- Plain bearing for the two vertical swivels of a monitor arm; one sits at each end of each socket.
- Socket: bored 25.0 mm in cast aluminium. Spigot: 21.8 mm, one of steel and one of aluminium.
- Above, 1.5 mm is left between the socket's face and the spigot's shoulder, and the weight, about 100 N, must be carried there. Below, the socket has a recess 31 mm across and at least 1.5 mm deep.
- An 8 mm screw hole enters each socket from the side, centred 16 mm below the spigot's shoulder; it must stay open.
- The liners' seats are 37.5 mm apart in one socket and 29 mm in the other. Worst tipping moments are 40 and 28 N·m.
- Slow turning, ten times a day for ten years, no lubrication; no shake that the user can feel.
- 400,000 a year.

One moulding serves all four places. Acetal slides dry on both steel and aluminium, and injection moulding suits 400,000 small identical rings.

The flange, 30 mm across and 1.5 mm thick, fills the gap under the shoulder and carries the weight. In the lower place it fits the recess. The sleeve is 10 mm long, which ends it at least 0.5 mm short of the screw hole in every position. The tipping moment then loads each liner with about 1.5 kN in either socket: 1,470 / (10 × 21.8) = 6.7 MPa.

A moulded sleeve needs draft, yet the bearing should be parallel. So the wall is an even 1.55 mm and the whole sleeve tapers, from 25.24 mm outside at the flange to 25.06 mm near the tip. Pressed into the straight 25.0 mm bore, it is squeezed parallel, and its own bore closes to 21.9 mm, 0.1 mm over the spigot. A chamfered tip starts it in the socket.

The model, in CadQuery:

```python
"""Swivel liner. A drafted sleeve of even wall, which its socket presses round, to 0.1 mm over the spigot. z = 0 is under the flange."""

from math import radians, tan
import cadquery as cq

FLANGE_T = 1.5
SOCKET_D = 25
SPIGOT_D = 21.8
LINER_L = 10
LINER_FLANGE = 30


def turned(corners):
    """A profile (r, z) revolved about z."""
    return cq.Workplane("XZ").polyline(corners).close().revolve(360, (0, 0, 0), (0, 1, 0))


wall, end = (SOCKET_D - SPIGOT_D - 0.1) / 2, -LINER_L
r = lambda z: SOCKET_D / 2 + 0.12 + z * tan(radians(0.55))
outside = [(LINER_FLANGE / 2, FLANGE_T), (LINER_FLANGE / 2, 0), (r(0), 0), (r(end + 0.8), end + 0.8), (r(end) - 0.4, end)]

result = turned([*outside, (r(end) - wall, end), (r(1) - wall, FLANGE_T - 0.4), (r(1) - wall + 0.4, FLANGE_T)])
```
